A pool cleaner's body leans forward, and its underside would catch on steps and ladders. We need a guard under it that gets there first and keeps them at least 70 mm away from the middle of the body.

It hangs from two lugs under the body, each 4.4 mm thick with a 4.4 mm cross hole. The lower hole is 42 mm below the body's axis. The upper one is 300 mm further along and 39 mm below. Two more lugs follow at 18 mm steps for other settings. The body's underside is about 32 mm below the axis, and a weight 116 mm along from the lower hole hangs down to 46 mm.

The knocks are slow and light but never stop. The guard must not scratch a liner, must stand sun and chlorine, and must come off by hand.

A guard that gives way and springs back needs no joints, so this is a single bow of TPU, moulded in its curved shape.

Its centre line reaches 115 mm below the axis. With 6 mm of thickness that leaves 80 mm between the strap and the body, and it passes well clear of the weight. The section is a flat ellipse, so there are no edges to mark a liner. It is 15 mm wide in the middle, where it should bend, and up to 24 mm near the ends, where a fork takes away part of the width.

Each fork has a 4.6 mm gap for the 4.4 mm lug. Two 4.2 mm pips reach 1.6 mm into the hole from either side. The soft fork spreads by hand to go on or off, or to move to another lug. Only the first upper lug gives the 80 mm, though. The strap is about 341 mm long between its pips, so the next lug, 318 mm from the lower one, pulls the bow flat to about 60 mm from the body, and the last, at 336 mm, to about 30 mm. Both miss the 70 mm, so where there are steps or ladders the strap must hang from the first.

The mould parts along the strap's centre line and through the pips, so they need no slides.

CAD program (build123d, mm):

```python
"""Bumper strap. X runs up along the body's axis, with the lower lug's hole at 128; Z is the height above that axis."""

from build123d import *

LUG_T, LUG_HOLE = 4.4, 4.4
TUBE_LUGS = [(428 + 18 * k, -39) for k in range(3)]
HOUSING_LUG = (128, -42)
STRAP_ROWS = [(*HOUSING_LUG, 24, 6), (152, -48, 24, 6), (180, -63, 19, 6), (216, -90, 15, 6), (252, -109, 15, 6), (294, -115, 15, 6),
              (332, -106, 15, 6), (367, -83, 18, 6), (402, -54, 24, 6), (*TUBE_LUGS[0], 22, 6)]


def at(rows, x):
    """The row at x, on curves that pass through the given rows and never overshoot them."""
    rates = [[(v - u) / (b[0] - a[0]) for u, v in zip(a, b)] for a, b in zip(rows, rows[1:])]
    slopes = [rates[0], *([2 * p * q / (p + q) if p * q > 0 else 0 for p, q in zip(a, b)] for a, b in zip(rates, rates[1:])), rates[-1]]
    k = max(0, min(sum(row[0] <= x for row in rows) - 1, len(rows) - 2))
    step = rows[k + 1][0] - rows[k][0]
    t = (x - rows[k][0]) / step
    return [(1 + 2 * t) * (1 - t) ** 2 * a + t * (1 - t) ** 2 * step * p + t * t * (3 - 2 * t) * b + t * t * (t - 1) * step * q
            for a, b, p, q in zip(rows[k], rows[k + 1], slopes[k], slopes[k + 1])]


def flat(points):
    return Face(Wire.make_polygon(points))


def turned(points):
    """A solid of revolution about Z from (radius, height) points."""
    return Solid.revolve(flat([(r, 0, z) for r, z in points]), 360, Axis.Z)


def strap_line(y=0):
    """The strap's centre line, which runs on a little past each pip."""
    points = [Vector(x, y, z) for x, z, *_ in STRAP_ROWS]
    return [points[0] + (points[0] - points[1]).normalized() * 4, *points[1:-1], points[-1] + (points[-1] - points[-2]).normalized() * 4]


path = Edge.make_spline(strap_line())
sections = []
for k in range(21):
    _, _, width, thickness = at(STRAP_ROWS, (path @ (k / 20)).X)
    way = path % (k / 20)
    with BuildSketch(Plane(path @ (k / 20), x_dir=(-way.Z, 0, way.X), z_dir=way)) as section:
        Ellipse(thickness / 2, width / 2)
    sections.append(section.sketch.face())
with BuildPart() as strap:
    loft(sections)
    for x, z, *_ in (STRAP_ROWS[0], STRAP_ROWS[-1]):  # forked ends with two pips each
        with Locations((x, 0, z)):
            Box(30, LUG_T + 0.2, 40, mode=Mode.SUBTRACT)
        for side in (1, -1):
            with Locations(Plane((x, side * (LUG_T / 2 - 1.6), z), x_dir=(0, 0, 1), z_dir=(0, side, 0))):
                add(turned([(0, 0), (LUG_HOLE / 2 - 0.5, 0), (LUG_HOLE / 2 - 0.1, 0.4), (LUG_HOLE / 2 - 0.1, 2.8), (0, 2.8)]))

result = strap.part
```
